On top of a drone stands a thin mast with a satellite receiver. This part holds the mast's socket to the deck. Datum: the mast axis.

- Deck: four M3 screws from above at (±10, ±10) mm, with 2 mm spacers between the deck and this part.
- Mast socket: round, 12 mm across, standing on top and tapped M3 from below on the axis. The screw's head is 1.65 mm high.
- Load: when the drone fires its launcher it is pushed back at 108 m/s². The receiver and mast, 0.04 kg, then pull sideways with 4.3 N about 100 mm up, or 0.43 N m.
- Outdoors, dry; five a year.

A tilting load of 0.43 N m has to travel from a 12 mm socket to four screws, and the shortest way is a cross with an arm to each. I rout it from 2 mm phenolic laminate.

The arms are 9 mm wide with round ends about the screw holes. Each screw takes 430 / 20 / 2 = 11 N, and the arm bends over the 8 mm from the socket's edge to the hole: 11 × 8 / (9 × 2² / 6) = 15 MPa. The inner corners have a 4 mm radius, which suits the cutter and spreads the stress where the arms meet.

The centre hole takes the socket's screw from below. Its 1.65 mm head fits in the 2 mm gap that the spacers leave, so the deck needs no hole there. All five holes are 3.2 mm.

The part in FreeCAD (millimetres):

```python
"""Mast foot."""

import math
import FreeCAD as App
import Part
from FreeCAD import Vector

BOTH = (-1, 1)
M3_CLEAR = 3.2
PLATE = 2
MAST_BOLTS = 20


def four(x, y):
    return [(a * x, b * y) for a in BOTH for b in BOTH]


def slot(length, width):
    x, r = length / 2, width / 2
    outline = [
        Part.LineSegment(Vector(-x, -r, 0), Vector(x, -r, 0)),
        Part.Arc(Vector(x, -r, 0), Vector(x + r, 0, 0), Vector(x, r, 0)),
        Part.LineSegment(Vector(x, r, 0), Vector(-x, r, 0)),
        Part.Arc(Vector(-x, r, 0), Vector(-x - r, 0, 0), Vector(-x, -r, 0)),
    ]
    return Part.Face(Part.Wire([c.toShape() for c in outline]))


CENTRE = [(0, 0)]
MAST_HOLES = four(MAST_BOLTS / 2, MAST_BOLTS / 2)

arm = slot(MAST_BOLTS * math.sqrt(2), 9).extrude(Vector(0, 0, PLATE))
arms = [arm.rotated(Vector(0, 0, 0), Vector(0, 0, 1), turn) for turn in (45, -45)]
foot = arms[0].fuse(arms[1]).removeSplitter()

# the four upright edges where the arms meet
inner = [
    e for e in foot.Edges
    if abs(e.CenterOfMass.z - PLATE / 2) < 0.01
    and math.hypot(e.CenterOfMass.x, e.CenterOfMass.y) < 9
]
foot = foot.makeFillet(4, inner)

for x, y in MAST_HOLES + CENTRE:
    foot = foot.cut(Part.makeCylinder(M3_CLEAR / 2, PLATE + 2, Vector(x, y, -1)))

result = foot
Part.show(result)
```
